An air cylinder shuts and opens each jaw of a bag gripper by turning the jaw's shaft. This lever links the two.
- Datum: the shaft's axis, with the jaw shut.
- Shaft: 25 mm, with a key 8 x 7 mm on its upper side.
- Cylinder: its clevis pin is 12 mm thick and lies 66.5 mm above the axis and 25 mm outward. The clevis is 20.4 mm wide inside.
- The 50 mm stroke pulls the pin inward and must turn the jaw by 40°.
- Force: 1,180 N to shut, 990 N to open, each about 1,100 times an hour.
- The lever must not creep along the shaft.
- 120 a year, in fertilizer dust.

The pin starts 25 mm outside the shaft and ends about as far inside. The force therefore keeps a lever of at least 66 mm over the whole stroke, and shuts the jaw with 78 N m.

The lever is laser-cut from 20 mm S235. At 20 mm it fits the clevis with 0.2 mm a side, but rolled plate may be up to 1 mm thicker, so the arm is milled down to 20 mm where it is over. The arm is 28 mm wide. About 45 mm from the pin it sees 53 N m, or 20 MPa, so wear matters more than strength. On the pin the pressure is only 5 MPa, but a plain 12 mm eye would turn dry, steel on steel, some 2,200 times an hour in dust, and wear loose. The eye is therefore bored to 14 mm for a pressed-in dry-running bush 12 x 14 x 20 mm, which leaves 7 mm of steel round it.

The hub is 50 mm square with rounded corners, and leaves 9 mm over the keyway. Both bores are reamed and the keyway is broached, as play here would show at the finger tips. An M8 set screw from the inner side keeps the lever in place along the shaft.

The part in FreeCAD (millimetres):

```python
"""Jaw lever."""

import FreeCAD as App
import Part
from FreeCAD import Vector

KEYS = {14: (5, 5, 3), 19: (6, 6, 3.5), 22: (6, 6, 3.5), 25: (8, 7, 4), 32: (10, 8, 5), 35: (10, 8, 5),
        40: (12, 8, 5), 42: (12, 8, 5), 45: (14, 9, 5.5)}  # DIN 6885, by shaft: width, height, depth in the shaft
JAW_PILLOW_BORE, JAW_PILLOW_HEIGHT = 25, 36.5  # UCP205
MOUNT = (320, 220, 15)
PROFILE = (45, 60)
PROFILE_Z = -MOUNT[2] - PROFILE[1] / 2
JAW_Z = PROFILE_Z - PROFILE[1] / 2 - JAW_PILLOW_HEIGHT
STROKE = 50
PIN_D, BUSH_WALL = 12, 1  # a dry-running bush 12 x 14 x 20 is pressed into the eye
EYE_W = 20
LEVER_EYE = (-STROKE / 2, PROFILE_Z - JAW_Z)


def key_span(shaft):
    _, height, depth = KEYS[shaft]
    return shaft / 2 - depth, shaft / 2 - depth + height


def keyway_top(shaft):
    return key_span(shaft)[1] + 0.3


def keyway(shaft, span):
    """DIN 6885 keyway on the +x side of a bore along Z."""
    width = KEYS[shaft][0]
    return Part.makeBox(keyway_top(shaft), width, span[1] - span[0], Vector(0, -width / 2, span[0]))


# +x is up and +y outward
thick = (-EYE_W / 2, EYE_W / 2)
base = Vector(0, 0, thick[0])
eye = Vector(LEVER_EYE[1], -LEVER_EYE[0], thick[0])

hub = Part.makeBox(50, 50, EYE_W, Vector(-25, -25, thick[0]))
corners = [e for e in hub.Edges if abs(e.CenterOfMass.z) < 1e-6]
hub = hub.makeFillet(16, corners)

along = (eye - base).normalize()
side = Vector(-along.y, along.x, 0) * 14
arm = Part.Wire([
    Part.LineSegment(base - side, eye - side).toShape(),
    Part.Arc(eye - side, eye + along * 14, eye + side).toShape(),
    Part.LineSegment(eye + side, base + side).toShape(),
    Part.LineSegment(base + side, base - side).toShape(),
])
arm = Part.Face(arm).extrude(Vector(0, 0, EYE_W))
lever = hub.fuse(arm).removeSplitter()

lever = lever.cut(Part.makeCylinder(JAW_PILLOW_BORE / 2, EYE_W, base))
lever = lever.cut(keyway(JAW_PILLOW_BORE, thick))
lever = lever.cut(Part.makeCylinder(8 / 2, 25, Vector(0, -25, 0), Vector(0, 1, 0)))
lever = lever.cut(Part.makeCylinder((PIN_D + 2 * BUSH_WALL) / 2, EYE_W, eye))

result = lever.removeSplitter()
Part.show(result)
```
